Closes the outer end of an auger bearing on an underwater dredging head and keeps water and grit out.

- Datum: end face of the bearing housing, on the auger axis, Z outward.
- Housing: 90 across, four M6 threads on a 78 circle.
- Gasket: 90 outside, 63 bore, 1.6 thick when tightened.
- Bearing: outer ring 62 across and about 40 inside, normally flush with Z 0. It floats 1.6 mm each way and must be stopped there.
- Axle head: 36 across, turning, normally ending at Z 3. It floats with the bearing.
- Thrust is taken elsewhere.
- Outside pressure up to 2 bar; knocks from stones.
- Yearly number: 120.

The cap has to stop the bearing's outer ring without touching the axle that turns inside it. Its rim therefore reaches in to a 50 mm bore, over the outer ring. The gasket holds the rim 1.6 mm off the housing, which is exactly the float.

A recess 4 mm deep clears the axle. Its floor lies at Z 5.6, and the axle head reaches 4.6 at most, so 1 mm stays free.

The cap is 7 mm thick at the rim and 3 at the centre. At 2 bar the thin middle sees 0.75 × 0.2 × 25² / 3² = 10 MPa, so S235 is ample. It is turned from bar, since everything but the four 6.6 mm holes is round. The outer edge has a 1 mm chamfer, and paint protects it.

The part in FreeCAD (millimetres):

```python
"""Bearing cap. Z points outward from the rim's face on the gasket, which lies 1.6 mm outside the housing's end face."""

import math
import FreeCAD as App
import Part
from FreeCAD import Vector

CLEAR = {3: 3.4, 4: 4.5, 5: 5.5, 6: 6.6, 8: 9, 10: 11, 12: 13.5, 16: 17}
CAP_D = 90
CAP_T = 7
CAP_PCD = 78


def polar(r, angle, centre=(0, 0)):
    return centre[0] + r * math.cos(math.radians(angle)), centre[1] + r * math.sin(math.radians(angle))


def rod(d, start, end):
    run = Vector(*end) - Vector(*start)
    return Part.makeCylinder(d / 2, run.Length, Vector(*start), run)


def chamfered(points):
    """A third number breaks that corner by so much."""
    out = []
    for before, corner, after in zip(points[-1:] + points[:-1], points, points[1:] + points[:1]):
        here = Vector(corner[0], 0, corner[1])
        if len(corner) > 2:
            for n in (before, after):
                along = Vector(n[0], 0, n[1]) - here
                out.append(here + along * (corner[2] / along.Length))
        else:
            out.append(here)
    return out


def turned(points):
    """The half section of a round piece, as radius and height."""
    outline = chamfered(points)
    return Part.Face(Part.makePolygon(outline + outline[:1]))


CAP_SECTION = [(0, 4), (25, 4), (25, 0), (CAP_D / 2, 0, 0.5), (CAP_D / 2, CAP_T, 1), (0, CAP_T)]
CAP_SCREWS = [polar(CAP_PCD / 2, 90 * k) for k in range(4)]

cap = turned(CAP_SECTION).revolve(Vector(0, 0, 0), Vector(0, 0, 1), 360)
for x, y in CAP_SCREWS:
    cap = cap.cut(rod(CLEAR[6], (x, y, 0), (x, y, CAP_T)))

result = cap
Part.show(result)
```
